- Middle gear between a motor and the brush shaft of a robot vacuum.
- Datum: this gear's axis; z = 0 on the motor's mounting face.
- Turns on a fixed steel pin of 2.5 mm, between bosses that end at z = 1.85 and z = 11.95.
- Driven by a brass pinion: 12 teeth, module 0.5, profile shift +0.3, 17.0 mm away, z = 1.7 to 5.7.
- Drives a PA6 gear: 32 teeth, module 0.8, shift -0.3, 21.2 mm away, z = 5.2 to 8.8.
- 1,820 rpm. In a jam the driven gear's torque reaches 0.15 N m.
- Closed case, little grease, some fine dust.
- 400,000 pieces a year.

The two centre distances give the teeth: 2 × 17 / 0.5 - 12 = 56, and 2 × 21.2 / 0.8 - 32 = 21. Profile shifts of -0.3 and +0.3 balance those of the mates.

Both gears are one acetal moulding, so no joint passes the torque. Acetal slides well on a steel pin and wears little against brass and PA6.

The large gear is 2.8 mm wide and ends 0.4 mm below the driven gear, which overlaps it. The small one is 4.4 mm wide and covers its mate by 0.4 mm each side. A jam puts 0.15 N m × 21/32 = 0.098 N m on this gear: 12 N on the small teeth and 7 N on the large ones, roughly 12 MPa at either root. Acetal bears that.

A ring-shaped hollow inside the small gear leaves a rim of about 1.6 mm, so the teeth do not sink as they cool. The hub runs on to 9.8 mm, which leaves 0.3 mm of end play and a long bearing on the pin.

The model, in CadQuery:

```python
"""Brush gear. Here z = 0 is the large gear's outer face, which runs at z = 2 from the motor's mounting face."""

import math
import cadquery as cq

DRAFT = 0.6
GEAR_PIN = 2.5
FINE, COARSE, SHIFT, BACKLASH = 0.5, 0.8, 0.3, 0.06
BRUSH_GEAR_Z = 56
BRUSH_SMALL_Z = 21


def polar(r, angle):
    return r * math.cos(math.radians(angle)), r * math.sin(math.radians(angle))


def gear(teeth, module, shift, z=0):
    """Involute teeth of 20 degrees. A wheel (shifted in) has a tooth toward +x, a pinion a gap toward -x."""
    pressure, pitch = math.radians(20), module * teeth / 2
    base, tip, root = pitch * math.cos(pressure), pitch + module * (1 + shift), pitch - module * (1.25 - shift)
    involute = lambda a: math.tan(a) - a
    half = lambda r: math.degrees((math.pi / 2 + 2 * shift * math.tan(pressure) - BACKLASH / module) / teeth + involute(pressure) - involute(math.acos(min(base / r, 1))))
    low, step = max(base, root), 360 / teeth
    outline = cq.Workplane("XY", origin=(0, 0, z))
    for k in range(teeth):
        a = k * step + (180 + step / 2) * (shift > 0)
        flanks = [[polar(r, a + s * half(r)) for r in (low, 0.6 * low + 0.4 * tip, tip)] for s in (-1, 1)]
        feet = [polar(root, a + s * half(low)) for s in (-1, 1)]
        outline = outline.lineTo(*feet[0]) if k else outline.moveTo(*feet[0])
        if base > root:
            outline = outline.lineTo(*flanks[0][0])
        outline = (
            outline.threePointArc(flanks[0][1], flanks[0][2])
            .lineTo(*flanks[1][2])
            .threePointArc(flanks[1][1], flanks[1][0])
        )
        if base > root:
            outline = outline.lineTo(*feet[1])
    return outline.close()


wheel = gear(BRUSH_GEAR_Z, FINE, -SHIFT).extrude(2.8)
wheel = wheel.union(gear(BRUSH_SMALL_Z, COARSE, SHIFT, 2.8).extrude(4.4))
wheel = wheel.union(cq.Workplane("XY", origin=(0, 0, 7.2)).circle(5.4 / 2).extrude(9.8 - 7.2, taper=DRAFT))
wheel = wheel.cut(
    cq.Workplane("XZ")
    .polyline([(2.9, 2), (6, 2), (6.1, 7.2), (2.8, 7.2)])
    .close()
    .revolve(360, (0, 0, 0), (0, 1, 0))
)
wheel = wheel.cut(cq.Workplane("XY").circle((GEAR_PIN + 0.1) / 2).extrude(10))

result = wheel
```
